A robot arm has to stand on a T-slot table, and this part joins the two. Datum: the arm's upright axis at x = y = 0, the table top at z = 0; the slots run along y.

1. Arm foot: flat, 149 mm across. Four M8 at radius 66, at 0°, 90°, 180° and 270°; they reach 13.2 mm below the foot. Two 8 mm pins at radius 66, at 15° and 165°, 8 mm deep.
2. Table: slots at x = −17, 23 and 63 with M6 nuts. M6 × 16 screws should enter the nuts by 7 mm and be reachable with the arm in place.
3. A hose clip is held by one M5 on the rear edge (+y), at x = 3.
4. Load: 204 Nm tipping in any direction, and 204 Nm about the axis.
5. Room: 180 × 210 mm.
6. 3,000 a year, for a workshop with dust and splashes.

The thickness follows from the screws. At 15 mm, the M8 have 13.2 mm of aluminium thread. The M6 heads sink 6 mm to lie flush and leave 9 mm beneath, so a 16 mm screw enters its nut by 7 mm.

There are eight M6: three in each row at y = ±83, one per slot, and one more on each side at x = 63, y = ±62. The nearest counterbore starts 4.7 mm outside the foot, so a key reaches every screw with the arm on. Tipping over the edge at x = 80, 204 Nm pulls the screws at x = −17 with about 0.75 kN each, which is light for M6.

The plate measures 160 × 190 mm, with the two corners at −x cut off by 62 mm. The clip's M5 goes 12 mm into the rear edge, between two table screws.

It is milled from 6061 plate, drilled, tapped and reamed, its upper edges broken by 0.4 mm, then tumbled and left bare.

CAD program (CadQuery, mm):

```python
"""Adapter plate."""

from math import cos, radians, sin
import cadquery as cq

PITCH = {2: 0.4, 2.5: 0.45, 3: 0.5, 4: 0.7, 5: 0.8, 6: 1, 8: 1.25, 12: 1, 16: 1.5, 32: 1.5}
CLEAR = {2: 2.4, 2.5: 2.9, 3: 3.4, 4: 4.5, 5: 5.5, 6: 6.6, 8: 9}
EDGE = 0.4
DOWEL_FIT = 0.02
PLATE, PLATE_X, PLATE_Y, PLATE_CORNER = 15, 80, 95, 62
TABLE_SCREWS = [(x, side * y) for side in (-1, 1) for x, y in ((-17, 83), (23, 83), (63, 83), (63, 62))]
BOLT_R = 66
BOLT_ANGLES, BASE_DOWEL_ANGLES, BASE_DOWEL = [0, 90, 180, 270], [15, 165], 8  # the dowels fit one way only
CLIP_X = 3
CLIP_SCREW = 5


def around(r, angles):
    return [(r * cos(radians(a)), r * sin(radians(a))) for a in angles]


plate = (
    cq.Workplane("XY")
    .box(2 * PLATE_X, 2 * PLATE_Y, PLATE, centered=(True, True, False))
    .edges("|Z and <X")
    .chamfer(PLATE_CORNER)
    .edges("|Z")
    .fillet(5)
    .faces(">Z")
    .chamfer(EDGE)
)

plate = (
    plate.faces(">Z")
    .workplane(origin=(0, 0, PLATE))
    .pushPoints(around(BOLT_R, BOLT_ANGLES))
    .hole(8)
    .pushPoints(around(BOLT_R, BASE_DOWEL_ANGLES))
    .hole(BASE_DOWEL - DOWEL_FIT, BASE_DOWEL)
    .pushPoints(around(BOLT_R, BASE_DOWEL_ANGLES))
    .hole(BASE_DOWEL - 0.2, BASE_DOWEL + 0.6)
    .pushPoints(TABLE_SCREWS)
    .cboreHole(CLEAR[6], 11, 6)
)

result = (
    plate.faces(">Y")
    .workplane(origin=(CLIP_X, PLATE_Y, PLATE / 2))
    .pushPoints([(0, 0)])
    .hole(CLIP_SCREW, 12)
    .pushPoints([(0, 0)])
    .hole(CLIP_SCREW - PITCH[CLIP_SCREW], 12 + 2 * PITCH[CLIP_SCREW])
)
```
